In a hand shut-off valve for pure nitrogen at 207 bar, this ring is what a metal diaphragm closes against. It lies in a steel groove 9.0 mm outside and 5.4 mm deep, round an inner wall of 4.6 mm diameter and equal height that surrounds the 3 mm gas inlet; once the ring is in, the groove's outer edge can be pushed inward by 0.4 mm at 45 degrees over its top 0.4 mm. Measured from the groove's floor, the diaphragm's underside rests above 6.2 mm when open and is driven to 5.88 mm at 4.6 mm diameter and 5.94 mm at 7 mm when shut, with full pressure possible from either side, between -40 and +74 °C, for 3,000 closings; 2,000 rings are needed a year.

The diaphragm stops at a fixed height, so the ring must yield a little and spring back, without shedding anything into the gas. PCTFE does this and stays firm in the cold; I turn it from rod.

At 6 mm tall it is squeezed 0.12 mm at its inner edge, which is 2% of its height, or about 29 MPa at a modulus of 1.4 GPa. A shorter ring would be strained more by the same travel. The flat top runs from 4.6 to 7 mm, 22 mm² in all.

The bore matches the inner wall, which stops pressure from outside squeezing the ring inward. The outside is 9.04 mm, a light press fit. From 5 mm up it slopes in to the 7 mm lip at about 45 degrees, so the groove's edge can be staked over the slope and hold the ring down. Both bottom edges have 0.3 mm chamfers to lead it in.

The part in FreeCAD (millimetres):

```python
"""Valve seat."""

import FreeCAD as App
import Part
from FreeCAD import Vector

EDGE = 0.3
SEAT_D, SEAT_H, SEAT_LIP, PRESS = 9, 6, 7, 0.04  # the seat is tall and its lip wide, so that it springs back from the 0.12 that it is pressed
SEAT_BORE = 4.6

lip = (SEAT_D - SEAT_LIP) / 2
radius = (SEAT_D + PRESS) / 2
seat = Part.makeCylinder(radius, SEAT_H - lip)
seat = seat.fuse(Part.makeCone(radius, SEAT_LIP / 2, lip, Vector(0, 0, SEAT_H - lip)))
seat = seat.cut(Part.makeCylinder(SEAT_BORE / 2, SEAT_H + 2, Vector(0, 0, -1))).removeSplitter()

# The round edges at the foot, outside and in the bore
rims = [e for e in seat.Edges if e.BoundBox.ZMax < 0.01]
seat = seat.makeChamfer(EDGE, rims)

result = seat
Part.show(result)
```
